- Petrol tank for an unmanned helicopter: at least 35 litres. Two stand side by side, the second turned half round, and one design must serve both.
- It stands on two level tubes, 25 mm wide and 270 mm apart, with 3 mm rubber on top. A 40 mm webbing strap holds it down; it runs lengthwise over the top, 60 mm outboard of the tank's middle, clear of the cap.
- Room over the rubber: 262 mm across, 379 mm fore and aft, 550 mm high, with 30 mm of that for a cap.
- Cap and outlet are expanding rubber plugs for 45 mm holes. The outlet belongs at the lowest level, in the middle; the cap on top, 90 mm off centre lengthwise.
- Loads: 5 g landings, constant vibration, fuel and summer heat.
- 100 a year.

At 100 a year a blow mould would hardly pay, and a welded metal tank has seams that can crack. I have it rotationally moulded in HDPE: one simple mould, no seams, and a plastic that stands up to petrol.

The tank is a plain block, 240 x 360 x 470 mm, with two tubes through it. With a 3.5 mm wall it holds about 35.7 litres, and it leaves room on every side to swell. All outer edges have a 40 mm radius, and the mouths of the tubes 10 mm, so the powder flows and the wall stays even there. The strap also lies round them without a kink.

A block 250 mm wide without tubes would fit only while it is empty. Petrol presses on the flat 360 x 470 mm faces with up to 3.4 kPa, and untied they bulge about 5 mm each when new and 8 mm or more once the plastic has crept. Petrol also swells HDPE by about 2%, here 5 mm. That makes 250 + 2 x 8 + 5 = 271 mm in a room of 262 mm, so such tanks would rub on each other and on the frame. This one is therefore 240 mm wide, and the two tubes run right through from one wide face to the other, on their upright middle line, 155 and 315 mm above the floor. They tie the faces together and leave free spans of about 150 mm. A strip of that span, 3.5 mm thick and with a modulus of 800 MPa, bulges 0.0025 N/mm² x 150⁴ / (384 x 3,400 N mm) = 1 mm when new, and I allow 4 mm for creep, petrol and heat. That makes 240 + 2 x 4 + 5 = 253 mm, 9 mm less than the room.

The tubes are moulded with the tank, on hollow cores that the oven's air heats from within. HDPE shrinks onto the cores and would hold straight ones fast. So each half of the mould carries half of each core, and the bore widens from 50 mm in the middle to 54 mm at the faces.

Both 45 mm holes are cut after moulding. The rubber plugs seal on the plain wall, so no threads or inserts are moulded in. The outlet is in the middle of the floor, so it is in the same place when the tank is turned round.

CAD program (FreeCAD, mm):

```python
"""Fuel tank."""

import FreeCAD as App
import Part
from FreeCAD import Vector

TANK = (240, 360, 470)
TANK_R = 40
TANK_WALL = 3.5
TANK_HOLE = 45
TIE_BORE, TIE_Z, TIE_R = (50, 54), (155, 315), 10  # the tubes that tie the wide faces: bore in the middle and at the faces, heights, and radius of their mouths


def holes(places, d, depth):
    """Hole cutters, each from a point along a direction."""
    return [Part.makeCylinder(d / 2, depth, point, way) for point, way in places]


def tank_body(wall=0):
    length, width, height = (side - 2 * wall for side in TANK)
    body = Part.makeBox(length, width, height, Vector(-length / 2, -width / 2, wall))
    body = body.makeFillet(TANK_R - wall, body.Edges)
    body = body.cut([
        Part.makeCone(TIE_BORE[0] / 2 + wall, TIE_BORE[1] / 2 + wall, TANK[0] / 2, Vector(0, 0, z), Vector(side, 0, 0))
        for side in (1, -1) for z in TIE_Z
    ])
    mouths = [
        e for e in body.Edges
        if not e.Degenerated and isinstance(e.Curve, Part.Circle) and abs(abs(e.CenterOfMass.x) - length / 2) < 0.01
    ]
    return body.makeFillet(TIE_R - wall, mouths)  # the mouths; the smallest circles are in the middle


TANK_FILLER = (0, -90)

tank = tank_body().cut(tank_body(TANK_WALL))
tank = tank.cut(holes([
    (Vector(*TANK_FILLER, TANK[2]), Vector(0, 0, -1)),
    (Vector(0, 0, 0), Vector(0, 0, 1)),
], TANK_HOLE, 10))

result = tank
Part.show(result)
```
